- Housing for a 5 W LED floodlight under a camera pod, aimed as the camera is.
- Datum: rear screw hole on the pod's flat underside, which is 76 mm wide; distances run forward.
- Pod: M5 threads at 0 and 19, in a 7 mm thick floor. A 10 mm cable hole at 39, with a bush of 8.4 mm bore. The lamp is bedded on the pod in flange sealant.
- LED module: 51.8 mm across, 24 long. In front of it go a glass disc of 51.8 × 3 and a 2 mm ring, all glued.
- Room: up to 120 ahead, so as to stay out of the camera's view; 70 below the pod.
- Tilts to any attitude with the pod; rain, −10 to 60 °C.
- The LED's heat has to leave through this part.
- Two on each robot, 400 a year.

Everything inside is round, so the body is turned from 62 mm 6061 bar, 114 long. A bore 52 mm wide and 32 deep takes module, glass and ring, and leaves them 3 mm behind the rim.

Behind the bore the bar stays solid, apart from a lead channel that meets the pod's cable hole. It spreads the heat: 5 W over about 0.025 m² of surface means some 20 K of rise. It also saves deep boring. The cost is weight, about 0.7 kg.

A flat milled 29 mm from the axis seats it on the pod. Two M5 screws enter from below in 10 mm counterbores that stop 14 mm under the flat, so a 20 mm screw reaches 6 mm into the pod's floor without passing through. It is tumbled and powder coated with the bore plugged: a coat of 0.06 to 0.1 mm a side would take up most or all of the 0.2 mm play round module and glass.

The part in OpenSCAD (millimetres):

```openscad
// Lamp body. The origin is on the bar's axis at its rear end, 11 behind the brief's datum and 29 below the pod's underside; z runs forward, y up to the pod.

$fn = 96;
eps = 0.01;

CLEAR = 5.5;  // ISO 273 clearance hole, M5

LAMP_D = 62;
LAMP_FLAT = 29;
LAMP_L = 114;
LAMP_BORE = 52;
LAMP_DEEP = 32;
LAMP_SCREWS = [11, 30];
LAMP_WAY = 50;

r = LAMP_D / 2;
bore = LAMP_BORE / 2;
floor_z = LAMP_L - LAMP_DEEP;

// A hole down along -z from its mouth at the origin.
module drill(d, depth) {
    translate([0, 0, -depth])
        cylinder(d = d, h = depth + eps);
}

// The half section (radius, z) of the round piece.
module section() {
    polygon([
        [0, 0],
        [r - 3, 0],
        [r, 3],
        [r, LAMP_L - 1],
        [r - 1, LAMP_L],
        [bore, LAMP_L],
        [bore, floor_z],
        [6, floor_z],
        [6, LAMP_WAY - 7],
        [0, LAMP_WAY - 7 - 6 * tan(31)]
    ]);
}

difference() {
    rotate_extrude() section();

    translate([-r - eps, LAMP_FLAT, -eps])
        cube([LAMP_D + 2 * eps, r - LAMP_FLAT + eps, LAMP_L + 2 * eps]);

    translate([0, LAMP_FLAT, LAMP_WAY])
        rotate([-90, 0, 0])
            drill(9, LAMP_FLAT);

    for (z = LAMP_SCREWS)
        translate([0, -r, z])
            rotate([90, 0, 0]) {
                drill(CLEAR, 2 * r);
                drill(10, r + LAMP_FLAT - 14);
            }
}
```
